A coil spring round the rod of a drone's folding spray lance keeps the lance in place. This part holds the spring's outer end. Distances run along the rod toward the spring, from the inner face of a retaining ring.

- Rod: 25 mm outside. The retaining ring is 0.75 mm thick and 28 mm across.
- Spring: 40 mm outside, 4 mm wire, ending at 14 mm. It pushes with 330 to 360 N.
- A sliding sleeve covers the spring's other end. Its mouth lies at 30 mm, comes to 27 mm when the lance is swung, and has a bore of 49 mm that narrows to 48.7 a little way in. The spring must stay covered.
- Fingers, mud and spray chemicals.
- 40,000 a year.

This is a cup that passes the spring's push to a thin ring and closes the gap to the sleeve. Glass-filled nylon does not rust, and the round shape comes out of a simple two-part mould.

The push reaches the ring through a 3 mm web that fits the rod with 0.1 mm of play all round. On the ring's face, from 25.2 to 28 mm across, 360 N gives only 3 MPa. The spring sits on a ledge 14 mm before that face, inside a rim that keeps it central, bored 42.8 mm at the mouth and 41.4 mm at the ledge.

The rim is 48 mm outside and reaches 38 mm toward the spring. It therefore always runs inside the sleeve's mouth, by 8 mm at rest and more when the lance swings, and no coil is exposed.

At the other end the cup tapers to 39 mm and runs 4 mm past the web, as a collar that shields the retaining ring.

CAD program (FreeCAD, mm):

```python
"""Spring retainer. z runs along the rod from the open rim round the spring."""

import math

import FreeCAD as App
import Part
from FreeCAD import Vector

ROD_D = 25
RETAINER_X = (70, 112)


def figure(points):
    """A closed outline in the XZ plane; a point's third number rounds the corner."""
    corners = [Vector(p[0], 0, p[1]) for p in points]
    bends = []
    for i, p in enumerate(points):
        corner = corners[i]
        if len(p) > 2:
            radius = p[2]
            back = (corners[i - 1] - corner).normalize()
            ahead = (corners[(i + 1) % len(corners)] - corner).normalize()
            half = back.getAngle(ahead) / 2
            start = corner + back * (radius / math.tan(half))
            middle = corner + (back + ahead).normalize() * (radius / math.sin(half) - radius)
            end = corner + ahead * (radius / math.tan(half))
            bends.append((start, middle, end))
        else:
            bends.append((corner,))
    edges = []
    for i, bend in enumerate(bends):
        edges.append(Part.LineSegment(bends[i - 1][-1], bend[0]).toShape())
        if len(bend) > 1:
            edges.append(Part.Arc(*bend).toShape())
    return Part.Face(Part.Wire(edges))


def spun(profile):
    """A solid of revolution about z, from (radius, height) points."""
    return figure(profile).revolve(Vector(0, 0, 0), Vector(0, 0, 1), 360)


ROD_GROOVE = (RETAINER_X[1] - 4, 0.85, 24)  # for a light retaining ring

length, clip = RETAINER_X[1] - RETAINER_X[0], ROD_GROOVE[0] - RETAINER_X[0]
part = spun([
    (21.4, 0), (24, 0), (23.5, 22, 12), (19.5, length), (17.5, length), (17.3, clip),
    (ROD_D / 2 + 0.1, clip), (ROD_D / 2 + 0.15, clip - 3), (16.5, clip - 3), (17, 24), (20.7, 24),
])

result = part
Part.show(result)
```
